Two belt modules stand on either side of a table-top robot, and one motor drives both. We need the shaft that takes the drive across the gap.

Measured from the middle of the gap, each end enters a clamp-type coupling hub of 10 mm bore that sits from 210 to 220 mm. The shaft must stop at 220 mm, where the coupling's elastic star begins. The axis runs 26 mm above the table.

It passes up to 5 N m, reversing at every stroke, at 300 rpm. Any twist lets one side of the gantry lag, so keep it below 1° from hub to hub at full torque. The couplings take up misalignment, and the shaft has no other support. Dry indoor air; 200 a year.

Twist governs this shaft. A plain 10 mm aluminium bar would fit the hubs without any turning, but over the 420 mm between them it would twist by nearly 5°.

I use 16 mm drawn bar and turn only the ends. The 412 mm body twists by 5 N m × 412 mm / (26 GPa × 6,430 mm⁴) = 0.012 rad. With the short free pieces of the stubs that makes about 0.8°.

Each end is 9.98 mm in diameter and 14 mm long, chamfered to enter the hub. Overall length is 440 mm. Torsion at the stub is 26 MPa, which 6061-T6 carries easily where the stub is plain. At its root I give the shoulder a 1 mm radius. In a sharp corner, with the 0.2 mm that a tool's nose leaves, the stress would about double, to 55 MPa, and that is all the alloy stands in endlessly reversed shear (0.58 × 97 MPa = 56 MPa). The radius brings the peak down to about 38 MPa; the hub begins 4 mm from the shoulder, so there is room.

Drawn bar is straight and round enough for 300 rpm, so the long middle stays as delivered. Clear anodising protects it.

CAD program (OpenSCAD, mm):

```openscad
// Cross shaft, drawn upright along z; z = 0 is the middle of the gap.

$fn = 96;

COUPLING_L = 30;
HUB_L = 10;
X_SPAN = 600;
STUB_D = 9.98;
X_COUPLING = 75;
ROOT_R = 1;  // at each stub's root: the torque reverses, and a sharp corner would reach the alloy's fatigue limit
CROSS_D = 16;
CROSS_STUB = 14;
CROSS_HALF = X_SPAN / 2 - X_COUPLING - COUPLING_L / 2 + HUB_L;
CROSS_END = [
    [CROSS_D / 2, CROSS_HALF - CROSS_STUB - 0.5],
    [CROSS_D / 2 - 0.5, CROSS_HALF - CROSS_STUB],
    for (a = [270 : -7.5 : 180])
        [STUB_D / 2 + ROOT_R + ROOT_R * cos(a), CROSS_HALF - CROSS_STUB + ROOT_R + ROOT_R * sin(a)],
    [STUB_D / 2, CROSS_HALF - 0.5],
    [STUB_D / 2 - 0.5, CROSS_HALF]
];
profile = [
    for (i = [len(CROSS_END) - 1 : -1 : 0]) [CROSS_END[i][0], -CROSS_END[i][1]],
    each CROSS_END
];

rotate_extrude()
    polygon([[0, -CROSS_HALF], each profile, [0, CROSS_HALF]]);
```
